In each small guide linkage, two flexible films end in a common crank. Your piece is the stiff face bonded to either side of a film where it belongs to the crank, so there are four to a linkage and 640 a year.

Put the datum at the edge where the film's free length ends, x running into the crank and y along the edge. The film is 25 µm polyimide, 2.0 mm wide at x 0. A cross block joins the two films' ends and fills x 0.18 to 0.50 mm. It has a notch for each strip, 1.48 mm wide and centred on y 0, and solid material beyond the notch at both ends. The strip must come to a definite stop on the block, so that both films' edges line up. The films stand 0.5 mm apart.

The crank swings 34° each way at 330 Hz, and the film loads the edge with about 7 µN·m. The piece must be light.

What matters is a straight, stiff edge at x 0, so that the film bends only in its free length. M55J carbon-epoxy, 0.07 mm thick with its fibres along x, gives that for little mass, and it leaves room between two strips whose films are only 0.5 mm apart.

The skin is 0.50 mm long and ends flush with the block's far face. For the first 0.18 mm it has the film's full width of 2.0 mm. It then steps in by 0.35 mm on each side to a tongue 1.3 mm wide, which enters the 1.48 mm notch. The two shoulders stop on the block's near face, and this brings both strips of a linkage into line without measuring. The 0.08 mm radius in each inside corner lies within the notch's side play of 0.09 mm.

The edge at x 0 is laser-cut in the sheet before lamination, and the outline afterwards, through skins and film together.

The model, in CadQuery:

```python
"""Guide crank skin."""

import cadquery as cq

PLATE = 0.16  # carbon sheet; the cross block is twice as thick
DOUBLE = 2 * PLATE
SKIN = 0.07  # carbon on each side of a flexure film
CORNER = 0.08  # inside corners leave room for the beam
CHEEK = 0.5
SHOULDER = 0.35  # on a cheek; it stops on the block, so that the two strips of a linkage are in register
GUIDE_WIDTH = 2.0

thickness = SKIN

plate = cq.Workplane("XY").box(
    CHEEK - DOUBLE, GUIDE_WIDTH, thickness, centered=(False, True, True)
)
plate = plate.union(
    cq.Workplane("XY").box(
        CHEEK, GUIDE_WIDTH - 2 * SHOULDER, thickness, centered=(False, True, True)
    )
)

# the two inside corners, between the shoulders and the cheek
reach = (GUIDE_WIDTH - SHOULDER) / 2
inside = cq.selectors.BoxSelector(
    (0, -reach, -thickness), (CHEEK - DOUBLE / 2, reach, thickness)
)
result = plate.edges("|Z").edges(inside).fillet(CORNER)
```
